- Magnet body of a spring-applied motor brake: its coil must pull an armature back against six springs, 198 N together.
- Datum: pole face z = 0, z pointing rearward.
- Armature: diameter 49.9, bore 16, 0.1 in front of the face.
- Coil: 29.3 × 39.7, 11 long. Springs: diameter 4.5, 10.1 long when fitted.
- Shaft: diameter 14.
- Housing: bore 50 from z = 11 to 15. At z = 15 the yoke must clamp a bearing's 28 mm outer ring without touching its 17.1 mm inner ring.
- M2.5 screws from both sides on radius 22.5, at 60°, 180° and 300°.
- A round 4.5 mm lead receptacle stands along y at x = −10, z = 6, from y = 18.6 to 21.6, and must reach the coil.
- Up to 120 °C, dry; 100,000 a year.

The ring with its deep groove presses straight from iron powder. Sintered steel carries the flux, and the pole faces are ground because the gap is only 0.1.

The groove is 29 × 40 and 11.5 deep, which leaves a 3.5 mm back wall. Pulling 198 N takes about 0.34 mWb: 0.95 T in the inner pole and 1.1 T where the back wall meets it. That leaves room for a stronger pull.

The six spring pockets, 4.8 wide and 10 deep, sit in the inner pole on radius 11.1, with about 1 mm of wall on each side. There the springs still bear outside the armature's bore.

The three M2.5 threads run right through the outer pole, so each serves a screw from either side. A recess behind, 0.5 deep, clears the bearing's inner ring.

The receptacle's hole meets the round rim at a slant, so a 6 mm flat is milled first to start the drill square.

The part in build123d (millimetres):

```python
"""Brake yoke."""

import functools
import math
from build123d import *

LEAD_IN = 0.4
BRAKE_D, YOKE_Z, YOKE_L, YOKE_BORE = 49.9, 106, 15, 15.5
POLE_D, COIL_DEPTH, YOKE_RECESS_D, YOKE_RECESS = (29, 40), 11.5, 22, 0.5
POST_R = 22.5
POST_ANGLE = 60
POSTS = 3
SPRINGS = 6
SPRING_R = 11.1
SPRING_POCKET_D, SPRING_POCKET = 4.8, 10
BRAKE_LEAD_Z = 112
RECEPTACLE_D = 4.5
SPOT_FACE_W, SPOT_FACE_Y = 6, 21.2  # a flat in the yoke's rim, on which the receptacle's drill starts square
BRAKE_SOCKET_X = -10
UP = (Align.CENTER, Align.CENTER, Align.MIN)
CUT = Mode.SUBTRACT


def polar(radius, angle):
    return radius * math.cos(math.radians(angle)), radius * math.sin(math.radians(angle))


def outline(points, plane=Plane.XY, radius=0):
    with BuildSketch(plane) as sketch:
        with BuildLine():
            Polyline(*points, close=True)
        make_face()
        if radius:
            fillet(sketch.vertices(), radius)
    return sketch.sketch


def turned(points, mode=Mode.ADD):
    """Revolves a section of (radius, z) points about Z."""
    revolve(outline(points, Plane.XZ), Axis.Z, mode=mode)


def facing(origin, direction):
    """A place whose Z points along direction."""
    return Plane(origin, z_dir=direction).location


def top_plane(y, x=0, z=0):
    """A level plane on the motor at height y; its sketch coordinates are -X and Z."""
    return Plane((x, y, z), x_dir=(-1, 0, 0), z_dir=(0, 1, 0))


POST_AT = [polar(POST_R, POST_ANGLE + 360 / POSTS * k) for k in range(POSTS)]
SPRING_AT = [polar(SPRING_R, 360 / SPRINGS * k) for k in range(SPRINGS)]
RECEPTACLE_FLOOR = math.sqrt((POLE_D[1] / 2) ** 2 - (abs(BRAKE_SOCKET_X) + RECEPTACLE_D / 2) ** 2) - 0.5  # its hole opens into the coil's groove


@functools.cache
def yoke_blank():
    """The yoke as pressed: inner and outer pole round the coil's groove. The recess behind clears the bearing's inner ring."""
    r, bore, (inner, outer) = BRAKE_D / 2, YOKE_BORE / 2, (d / 2 for d in POLE_D)
    with BuildPart() as yoke:
        turned([(bore, 0), (inner, 0), (inner, COIL_DEPTH), (outer, COIL_DEPTH), (outer, 0), (r, 0), (r, YOKE_L - LEAD_IN), (r - 0.2, YOKE_L - LEAD_IN), (r - 0.2 - LEAD_IN, YOKE_L),
                (YOKE_RECESS_D / 2 + YOKE_RECESS, YOKE_L), (YOKE_RECESS_D / 2, YOKE_L - YOKE_RECESS), (bore, YOKE_L - YOKE_RECESS)])
    return yoke.part


with BuildPart() as yoke:
    add(yoke_blank())
    with Locations(*POST_AT):  # tapped through: the brake's own screws from the front, the housing's from behind
        Cylinder(2.5 / 2, YOKE_L, align=UP, mode=CUT)
    with Locations(*SPRING_AT):
        Cylinder(SPRING_POCKET_D / 2, SPRING_POCKET, align=UP, mode=CUT)
    with BuildSketch(top_plane(SPOT_FACE_Y, BRAKE_SOCKET_X - SPOT_FACE_W / 2, BRAKE_LEAD_Z - YOKE_Z)):  # it runs out on the low side
        SlotCenterToCenter(SPOT_FACE_W, SPOT_FACE_W)
    extrude(amount=BRAKE_D / 2 - SPOT_FACE_Y, mode=CUT)
    with Locations(facing((BRAKE_SOCKET_X, RECEPTACLE_FLOOR, BRAKE_LEAD_Z - YOKE_Z), (0, 1, 0))):
        Cylinder(RECEPTACLE_D / 2, BRAKE_D / 4, align=UP, mode=CUT)

result = yoke.part
```
